This saddle ties a forearm splint and two straps, 20 and 15 mm wide, to a gloved hand, carries four fingers' cord guides, and bears 148 N upward and 168 N along the splint's bar; ten a year. From the bar's underside at its neck (x forward, y to little finger, z up), the bar enters 34 mm, 5 mm thick, narrowing from 18 to 14 mm, with a 3.4 mm hole at x 28.5; the pad's 88 mm arch is crowned at y −9, z −4.5 and rises 2.5°. Knuckle axes lie at (84.9, −27, −19.7), (86.2, −1, −14.4), (82.1, 24.5, −16.4) and (75, 49, −25.9), dipped 15, 9.5, 1 and 1° and splayed −3, 0, 3 and 7°; guides reach 52, 52, 45 and 40 mm back, on soles 11.5 mm up with 8.1 mm slots to 16.05 mm, and the cords tip the front guides, which press on the rails' front ends with 135 N and lift at their rear with 95 N.

Four rails at four different angles, a socket and an arch in one piece suit sintered PA12, which needs no tooling. It is built lying flat, so that the layers run along the rails, which bend under the front guides; the powder is blasted out of the socket afterwards.

The arch is 2.5 mm thick. The socket follows the bar's taper with 0.15 mm of play a side, and its closed end takes the 168 N. An M3 insert under the bar takes the lock screw.

Each rail has a 7.8 mm key, 16 mm above the knuckle's axis, that stands in the guides' 8.1 mm slots with 0.15 mm a side, as in the socket. An 8 mm key would have only 0.05 mm a side there, which sintered faces can use up, so that a guide might not go on and glue would have no sure room. Glue would peel under 95 N, so a 2.1 mm cross hole takes a dowel through key and front guide. A spar ties the rails to the socket, with a heel behind the two far ones. The wide strap is sewn on through 1.2 mm holes; the narrow one also turns round a 3 mm bar.

The model, in CadQuery:

```python
"""Hand saddle."""

import math
import cadquery as cq

X, Y, Z = cq.Vector(1, 0, 0), cq.Vector(0, 1, 0), cq.Vector(0, 0, 1)


def pos(x=0.0, y=0.0, z=0.0):
    return cq.Location(cq.Vector(x, y, z))


def turn(axis, angle):
    return cq.Location(cq.Vector(0, 0, 0), axis, angle)


DRIVES = pos(-155, 0, 204) * turn(Y, 23)  # X along the actuator plate, zero at the finger actuators' rear pins
SPLINT = DRIVES * pos(0, 0, -7.7) * turn(Y, -3)  # zero on the top of the shell
STAY_NECK = 200
STAY_LEG = 34
STAY_T = 5
STAY_W = 18
STAY_TIP_W = 14
LOCK_X = 28.5
ARCH_R, ARCH_Y, ARCH_Z, ARCH_TILT = 88, -9, -4.5, 2.5  # its underside follows the back of the hand: radius, crown, and rise toward the knuckles
SADDLE_T = 2.5
PAD_LAP = 1.5
SADDLE_ROWS = ((-19, 36, 56), (-15, 30, 56), (-9, 25, 56), (-4, 2, 56), (18, 2, 55), (21, 20, 53), (31, 25, 51), (33, 29, 49))  # angle from the crown to the far side, rear, front
RIM_STITCHES = ((-15, 33), (-17.3, 37.5), (-17.3, 42), (-17.3, 46), (-17.3, 50), (-17.3, 54))  # angle, x; the last four also take the palm strap's end
SADDLE_STITCHES = (*RIM_STITCHES, (-3, 7), (-3, 17), (16.5, 7), (16.5, 17), (23, 24), (30, 28), (-2, 54), (13, 53.5))  # the next four take the wrist strap
SOCKET_WALL, SOCKET_FLANK, SPAR_FRONT, SPAR_H = 1.6, 16, 52, 2  # the spar ties the four rails to the socket
HEEL_REAR, HEEL_R, HEEL_LEAD, HEEL_WALL = 21, 10, 1, 1.2  # behind the two far rails a heel widens it; the gatherers ride up its lead-in
RAIL_W, RAIL_LOW, RAIL_END, RAIL_TIP, SHOULDER_END, LEDGE_L, LEDGE_H, GLUE_GAP = 12.4, 8, 7, 13, 15, 1.6, 1.5, 0.05
SOLE = 11.5
KEY_W = 7.8  # the guides' slots are 8.1 wide, which leaves 0.15 a side for sintered faces and glue
KEY_TOP = 16
KEY_LEAD = 0.4
DOWEL_AT = (-16.5, 13.75)
DOWEL_HOLE = 2.1
LASHING_X = -10
LASHING_Z = 14.2
EAR_X, EAR_SLOT, EAR_BAR_Y, EAR_BAR_D = -29.5, 16, 11, 3  # on the little finger's rail; the palm strap turns back round its bar
FIT = 0.3  # in all, between sintered faces and what they hold
WASHER_D = 7
INSERT_D = 4
INSERT_L = 3
PLAY = 0.1
SEAM = 0.3
SEW_HOLE = 1
METACARPAL_DIP = 20


class Kind:
    def __init__(self, width, knuckle, entry):
        self.width = width  # of the guides
        self.knuckle = knuckle  # length of the guide behind the first joint
        self.entry = entry  # length of the first guide


FINGER = Kind(14, 19, 14)
SPACER_L = 7
BLOCK_L = 12


def knuckle(at, pitch, splay):
    return pos(*at) * turn(Y, pitch) * turn(Z, splay)


class Digit:
    def __init__(self, base, blocks):
        self.base = base  # its first joint, X along the metacarpal
        self.blocks = blocks  # plain guides between the entry and the knuckle guide


FINGERS = index, middle, ring, little = (
    Digit(knuckle((103, -27, 81), 35, -3), (SPACER_L, BLOCK_L)),
    Digit(knuckle((106, -1, 85.5), 29.5, 0), (SPACER_L, BLOCK_L)),
    Digit(knuckle((101.5, 24.5, 85), 21, 3), (BLOCK_L,)),
    Digit(knuckle((91.5, 49, 78.5), 21, 7), (SPACER_L,)))


def point(place, x=0.0, y=0.0, z=0.0):
    return cq.Vector(*(place * pos(x, y, z)).toTuple()[0])


def put(place, body):
    return cq.Workplane(obj=body.val().moved(place))


def block(x0, x1, y0, y1, z0, z1):
    return cq.Workplane("XY", origin=(x0, y0, z0)).box(x1 - x0, y1 - y0, z1 - z0, centered=False)


def bar(d, start, end):
    start, end = cq.Vector(*start), cq.Vector(*end)
    return cq.Workplane(obj=cq.Solid.makeCylinder(d / 2, (end - start).Length, start, end - start))


def prism(outline, width):
    """An outline of (x, z), drawn out evenly to both sides."""
    return cq.Workplane("XZ", origin=(0, width / 2, 0)).polyline(outline).close().extrude(width)


HAND = SPLINT * pos(STAY_NECK, 0, 0)
ARCH = pos(0, ARCH_Y, ARCH_Z) * turn(Y, -ARCH_TILT) * pos(0, 0, -ARCH_R)  # the axis of the saddle's underside, from there


def arched(rows, radius, thickness):
    """A sheet curved about X with this inside radius, through rows of (angle, rear, front); the angle zero lies on Z."""
    def across(angle, rear, front, more):
        low, high = radius - more, radius + thickness + more
        corners = [cq.Vector(rear, 0, low), cq.Vector(front, 0, low), cq.Vector(front, 0, high), cq.Vector(rear, 0, high)]
        return cq.Wire.makePolygon(corners, close=True).moved(turn(X, -angle))

    rolled = cq.Workplane("YZ", origin=(-10, 0, 0)).circle(radius + thickness).circle(radius).extrude(110)
    return rolled.intersect(cq.Workplane(obj=cq.Solid.makeLoft([across(*row, 2) for row in rows], True)))


def on_rail(digit):
    """A finger's first joint, from the saddle's zero."""
    return HAND.inverse * digit.base


def ridge_length(digit):
    return FINGER.knuckle + sum(digit.blocks) + FINGER.entry


def rail(digit):
    """A finger's rail: its root on the saddle, its shoulders with a ledge that the guides butt on, the room that the guides take, and its key."""
    rear, seat, half, slope = -ridge_length(digit), SOLE - GLUE_GAP, FINGER.width / 2 + FIT, math.tan(math.radians(METACARPAL_DIP))
    back, chin = rear - LEDGE_L, -RAIL_END - (RAIL_TIP - RAIL_LOW) / slope
    root = prism([(back - RAIL_LOW, 0), (back, RAIL_LOW + 1), (chin - 3, RAIL_LOW + 1), (chin - 3, 0)], RAIL_W)
    shoulders = prism([(back, RAIL_LOW), (back, seat + LEDGE_H), (-SHOULDER_END, seat + LEDGE_H), (-SHOULDER_END, RAIL_TIP - (SHOULDER_END - RAIL_END) * slope), (chin, RAIL_LOW)], RAIL_W)
    shoulders = shoulders.edges("|X").edges("<Z").chamfer(LEDGE_H)
    key = prism([(rear - PLAY, RAIL_LOW), (rear - PLAY, KEY_TOP), (-RAIL_END, KEY_TOP), (-RAIL_END, RAIL_TIP), (chin, RAIL_LOW)], KEY_W)
    key = key.edges("|X").edges(">Z").chamfer(KEY_LEAD)
    return [put(on_rail(digit), shape) for shape in (root, shoulders, block(rear - GLUE_GAP, 0, -half, half, seat, 30), key)]


def across_key(d, x, z):
    return bar(d, (x, -FINGER.width / 2 - 1, z), (x, FINGER.width / 2 + 1, z))


def lashings(digit):
    """Where a thread passes through guide and key."""
    return [LASHING_X, *([-FINGER.knuckle - (BLOCK_L + SEAM) / 2] if BLOCK_L in digit.blocks else [])]


EAR_BAR = on_rail(little) * pos(EAR_X, EAR_BAR_Y, (RAIL_LOW + SOLE) / 2)


def strap_ear():
    return (
        cq.Workplane("XY")
        .center(0, -EAR_BAR_D / 2)
        .rarray(EAR_SLOT + EAR_BAR_D, 1, 2, 1)
        .box(EAR_BAR_D, EAR_BAR_Y - EAR_BAR_D, SOLE - RAIL_LOW - 2 * PLAY)
        .edges("|Z")
        .fillet(0.5)
        .union(bar(EAR_BAR_D, (-EAR_SLOT / 2 - 1, 0, 0), (EAR_SLOT / 2 + 1, 0, 0)))
    )


def heel(front, under):
    """It carries the rails of ring and little finger from the socket, since their guides leave only a thin floor of the spar. Its top steps down under their gatherers."""
    steps = [point(on_rail(d), -ridge_length(d), side * KEY_W / 2, SOLE + LEDGE_H) for d in (little, ring) for side in (1, -1)]
    start = HEEL_REAR + HEEL_LEAD
    outline = [*((p.y, p.z) for p in steps), (STAY_W / 2, STAY_T), (STAY_W / 2, under), (steps[0].y, under)]
    section = cq.Wire.makePolygon([cq.Vector(start, y, z) for y, z in outline], close=True)
    lead_in = section.offset2D(-HEEL_LEAD, "intersection")[0].moved(pos(-HEEL_LEAD, 0, 0))
    bounds = block(HEEL_REAR - PLAY, front, 0, steps[0].y + PLAY, under, STAY_T).edges("|Z and <X and >Y").fillet(HEEL_R)
    beam = (
        cq.Workplane(obj=cq.Solid.extrudeLinear(section, [], cq.Vector(front - start, 0, 0)))
        .union(cq.Workplane(obj=cq.Solid.makeLoft([section, lead_in], True)))
        .intersect(bounds)
    )
    for d in (ring, little):  # the keys end in these walls
        beam = beam.union(put(on_rail(d) * pos(-ridge_length(d), 0, 0), block(-HEEL_WALL, -GLUE_GAP, -RAIL_W, KEY_W / 2, SOLE, KEY_TOP)))
    return beam


rear, front, gap = min(row[1] for row in SADDLE_ROWS), STAY_LEG + SOCKET_WALL, FIT / 2
half, roof = STAY_W / 2 + SOCKET_WALL, STAY_T + gap + SOCKET_WALL
roots, shoulders, rooms, keys = zip(*map(rail, FINGERS))
ridge = [point(on_rail(d), (front + SPAR_FRONT) / 2 - point(on_rail(d)).x, 0, SOLE + SPAR_H) for d in FINGERS]
chin = point(on_rail(little), EAR_X, 0, RAIL_LOW + 0.3)

saddle = (
    cq.Workplane("YZ", origin=(rear + FIT, 0, 0))
    .polyline([(half, roof), (-half, roof), (-half - SOCKET_FLANK, -14), (half + SOCKET_FLANK, -14)])
    .close()
    .extrude(front - rear - FIT)
    .edges("|X")
    .edges(">Z")
    .fillet(3)
)
for root in roots:
    saddle = saddle.union(root)
saddle = saddle.intersect(put(ARCH, arched([(angle, start + FIT / 2, end - FIT) for angle, start, end in SADDLE_ROWS], ARCH_R - 10, 45)))

# the spar; it carries the little finger's rail clear of that knuckle's bone
spar = (
    cq.Workplane("YZ", origin=(front - 1, 0, 0))
    .polyline([*((p.y, p.z) for p in ridge[::-1]), (ridge[0].y, chin.z), (ridge[-1].y, chin.z)])
    .close()
    .extrude(SPAR_FRONT - front + 1)
)
saddle = saddle.union(spar).union(heel(front, chin.z))
for shoulder in shoulders:
    saddle = saddle.union(shoulder)
for room in rooms:
    saddle = saddle.cut(room)
for key in keys:
    saddle = saddle.union(key)

hand = cq.Workplane("YZ", origin=(-10, 0, 0)).circle(ARCH_R + 0.1).extrude(max(row[2] for row in SADDLE_ROWS) + PAD_LAP + FIT + 10)
saddle = saddle.cut(put(ARCH, hand))
sheet = put(ARCH, arched(SADDLE_ROWS, ARCH_R, SADDLE_T))
for room in rooms:
    sheet = sheet.cut(room)
saddle = saddle.union(sheet).union(put(EAR_BAR, strap_ear()))

# the stay's tip bears on the end of this socket, and takes the tendons' pull
socket = (
    cq.Workplane("XY")
    .polyline([(0, -STAY_W / 2 - gap), (STAY_LEG, -STAY_TIP_W / 2 - gap), (STAY_LEG, STAY_TIP_W / 2 + gap), (0, STAY_W / 2 + gap)])
    .close()
    .extrude(STAY_T + gap)
)
# its lead-in
mouth = cq.Workplane("YZ", origin=(rear, 0, 0)).center(0, STAY_T / 2).rect(STAY_W + 1.3, STAY_T + 1.5).extrude(2, taper=30)
saddle = saddle.cut(socket).cut(mouth)

holes = [
    bar(WASHER_D - 0.6, (LOCK_X, 0, STAY_T), (LOCK_X, 0, roof)),
    bar(INSERT_D, (LOCK_X, 0, 0), (LOCK_X, 0, -2 * INSERT_L)),
    *(put(on_rail(d), across_key(DOWEL_HOLE, *DOWEL_AT)) for d in FINGERS),
    *(put(on_rail(d), across_key(SEW_HOLE, x, LASHING_Z)) for d in FINGERS for x in lashings(d)),
    *(put(ARCH * turn(X, -angle), bar(SEW_HOLE + 0.2, (x, 0, ARCH_R - 1), (x, 0, ARCH_R + 12))) for angle, x in SADDLE_STITCHES),
]
for hole in holes:
    saddle = saddle.cut(hole)

result = saddle
```
